- The part wraps the back of a wearer's waist and spreads the push of an exoskeleton's frame, up to 750 N at peak.
- Behind it stands a metal beam, from 108 to 249 mm above the hip axis; above 182 mm it narrows to a riser 64 mm wide. It has M5 threads 23 mm either side of the middle, at heights 134 and 240.
- A 25 mm belt passes behind the riser at height 197, takes the pull, and is fixed to the shell's sides with one 4 mm rivet each.
- Each side also carries two webbing clips on 4 mm rivets, at heights 150 and 245.
- Inside comes a 6 mm foam pad. The wearer needs about 280 mm of width within it.
- Worn over clothes, indoors; one a year.

The riser and belt take the force, so the shell only has to spread it and hold its shape. That suits 3 mm ABS, cut flat on a router and bent hot over a form. A moulded shell would need a tool for one piece.

The back is flat for 100 mm, which gives the 64 mm riser full support. Each side then turns through 90° at 98 mm inside radius and runs 22 mm straight. Inside, that makes 2 × (50 + 98) = 296 mm, or 284 mm within the pad.

At 168 mm high, the shell reaches from 112 to 280 mm above the hip axis and holds both rows of screws, 106 mm apart. Those holes are 5.5 mm. The three 4.1 mm rivet holes in each side lie in the straight part, where clips and belt sit flat. Corners of 15 mm radius keep the edges from digging in.

The model, in FreeCAD:

```python
"""Waist shell. The origin lies on the outer face of its back, 196 mm above the hip axis; y runs down and z forward."""

import math
import FreeCAD as App
import Part
from FreeCAD import Vector

CLEAR = {5: 5.5}  # clearance holes
RIVET_HOLE = 4.1
SHELL_T = 3
BACK_HALF = 141
WAIST_Z, WAIST_H, WAIST_SCREWS = 196, 168, [(y, z) for y in (-23, 23) for z in (134, 240)]
BELT_Z = 197
WAIST_FLAT, WAIST_R, WAIST_SIDE = 50, 98, 22
CLIP_Z = (150, 245)


def strip_section(flat, radius, side, t, y):
    """The edge view of a bent strip that runs both ways from a straight on z = 0."""
    centre_z = radius + t
    top = centre_z + side
    edges = []
    for r, next_r, way in ((radius + t, radius, 1), (radius, radius + t, -1)):
        low = centre_z - r
        across = flat + r * math.sqrt(0.5)
        mid_z = centre_z - r * math.sqrt(0.5)
        p1 = Vector(-way * (flat + r), y, top)
        p2 = Vector(-way * (flat + r), y, centre_z)
        p3 = Vector(-way * flat, y, low)
        p4 = Vector(way * flat, y, low)
        p5 = Vector(way * (flat + r), y, centre_z)
        p6 = Vector(way * (flat + r), y, top)
        p7 = Vector(way * (flat + next_r), y, top)
        edges += [
            Part.LineSegment(p1, p2).toShape(),
            Part.Arc(p2, Vector(-way * across, y, mid_z), p3).toShape(),
            Part.LineSegment(p3, p4).toShape(),
            Part.Arc(p4, Vector(way * across, y, mid_z), p5).toShape(),
            Part.LineSegment(p5, p6).toShape(),
            Part.LineSegment(p6, p7).toShape(),
        ]
    return Part.Face(Part.Wire(edges))


WAIST_HOLES = [(y, WAIST_Z - z) for y, z in WAIST_SCREWS]
CLIP_AT = SHELL_T + WAIST_R + WAIST_SIDE / 2 + 1  # forward of the shell's back

section = strip_section(WAIST_FLAT, WAIST_R, WAIST_SIDE, SHELL_T, -WAIST_H / 2)
shell = section.extrude(Vector(0, WAIST_H, 0))
shell = shell.makeFillet(15, [e for e in shell.Edges if abs(e.Length - SHELL_T) < 1e-4])

holes = [Part.makeCylinder(CLEAR[5] / 2, SHELL_T + 2, Vector(x, y, -1)) for x, y in WAIST_HOLES]
holes += [Part.makeCylinder(RIVET_HOLE / 2, 4 * BACK_HALF, Vector(-2 * BACK_HALF, WAIST_Z - z, CLIP_AT), Vector(1, 0, 0))
          for z in (*CLIP_Z, BELT_Z)]

result = shell.cut(holes)
Part.show(result)
```
